- Drives the output wheel of a steering servo, and carries the wheel that drives it.
- Datum: the end that carries the wheel; lengths run along the axis from there.
- Output wheel: 42 teeth, module 0.4, 25° pressure angle, profile shift −0.5, axis 11.0 mm away, teeth from 2.8 to 7.15 mm. Reduction 42:13.
- Carried wheel: 2.4 mm thick, from 0.15 to 2.55 mm, fixed for good.
- It turns on a fixed, hardened pin of 2.5 mm. A bush faces the datum end at −0.15 mm, and another gear touches the far end at 7.25 mm.
- At stall: 1.06 N m, which is 408 N at the teeth. About 295 rpm when running free, greased.
- The maker can't grind a bore under 3 mm.
- 30,000 a year.

408 N on teeth of module 0.4 asks for hardened steel, so this is 16MnCr5: turned, reamed, hobbed and case-hardened.

The ratio fixes 13 teeth, and the mate's shift of −0.5 asks for +0.5 here to keep the centres at 11.0 mm. The teeth run the whole 7.25 mm. Over the first 2.55 mm they are ground down from Ø6.36 to Ø5.7, and the carried wheel is pressed over what is left of them. The torque then passes through tooth flanks, where a plain round press fit would rely on friction. The step at the end of the seat stops the wheel.

The bore is 2.52 mm, for 0.02 mm of play on the pin. It can't be ground after hardening, so the case is kept to 0.1 mm and the bore stays as reamed. Between bore and tooth roots (Ø4.6) there is 1.04 mm of steel. Both mouths of the bore are chamfered by 0.1 mm.

CAD program (CadQuery, mm):

```python
"""Third pinion."""

from math import acos, cos, pi, radians, sin, tan
import cadquery as cq


class Gear:
    """An involute spur gear; its addendum is in modules."""

    def __init__(self, module, teeth, shift, backlash, addendum=1.0, pressure_angle=20):
        self.module = module
        self.teeth = teeth
        self.shift = shift
        self.backlash = backlash
        self.addendum = addendum
        self.pressure_angle = pressure_angle

    @property
    def pitch_r(self):
        return self.module * self.teeth / 2

    @property
    def tip_r(self):
        return self.pitch_r + self.module * (self.addendum + self.shift)

    @property
    def root_r(self):
        return self.pitch_r - self.module * (1.25 - self.shift)


THIRD_PINION = Gear(0.4, 13, 0.5, 0.015, 0.95, 25)
PIN_D = 2.5
BORE_EDGE = 0.1
BREAK = 0.2
GEAR_BORE = PIN_D + 0.02
THIRD_LENGTH = 7.25
THIRD_SEAT = 2.55
THIRD_HUB = (5.7, 5.0)


def polar(r, angle):
    return r * cos(angle), r * sin(angle)


def teeth(gear):
    """An involute gear's section, with a tooth on +x and fully rounded roots."""
    slant = radians(gear.pressure_angle)
    base = gear.pitch_r * cos(slant)
    half_at_base = (gear.module * (pi / 2 + 2 * gear.shift * tan(slant)) - gear.backlash) / (2 * gear.pitch_r) + tan(slant) - slant
    foot = max(base, gear.root_r + gear.module * 0.25)
    flank = [(r, half_at_base - tan(acos(base / r)) + acos(base / r)) for r in (foot, 0.6 * foot + 0.4 * gear.tip_r, gear.tip_r)]
    step = 2 * pi / gear.teeth
    section = cq.Workplane("XY").moveTo(*polar(foot, -flank[0][1]))
    for middle in (k * step for k in range(gear.teeth)):
        rising, falling = [polar(r, middle - a) for r, a in flank], [polar(r, middle + a) for r, a in flank[::-1]]
        section = (
            section
            .threePointArc(rising[1], rising[2])
            .threePointArc(polar(gear.tip_r, middle), falling[0])
            .threePointArc(falling[1], falling[2])
            .threePointArc(polar(gear.root_r, middle + step / 2), polar(foot, middle + step - flank[0][1]))
        )
    return section.close()


def turned(points):
    """A solid of revolution about z, from the (radius, z) corners of its half section."""
    return cq.Workplane("XZ").polyline(points).close().revolve(360, (0, 0, 0), (0, 1, 0))


def chamfered_bore(d, length, edge):
    return turned([(0, 0), (d / 2 + edge, 0), (d / 2, edge), (d / 2, length - edge), (d / 2 + edge, length), (0, length)])


def pinion(gear, length, hub, seat_length):
    """A pinion whose teeth are ground down at the lower end as the wheel's seat."""
    seat_r = hub[0] / 2
    return teeth(gear).extrude(length).cut(
        turned([(seat_r - BREAK, 0), (seat_r, BREAK), (seat_r, seat_length), (gear.tip_r + 1, seat_length), (gear.tip_r + 1, 0)])
    )


result = pinion(THIRD_PINION, THIRD_LENGTH, THIRD_HUB, THIRD_SEAT).cut(
    chamfered_bore(GEAR_BORE, THIRD_LENGTH, BORE_EDGE)
)
```
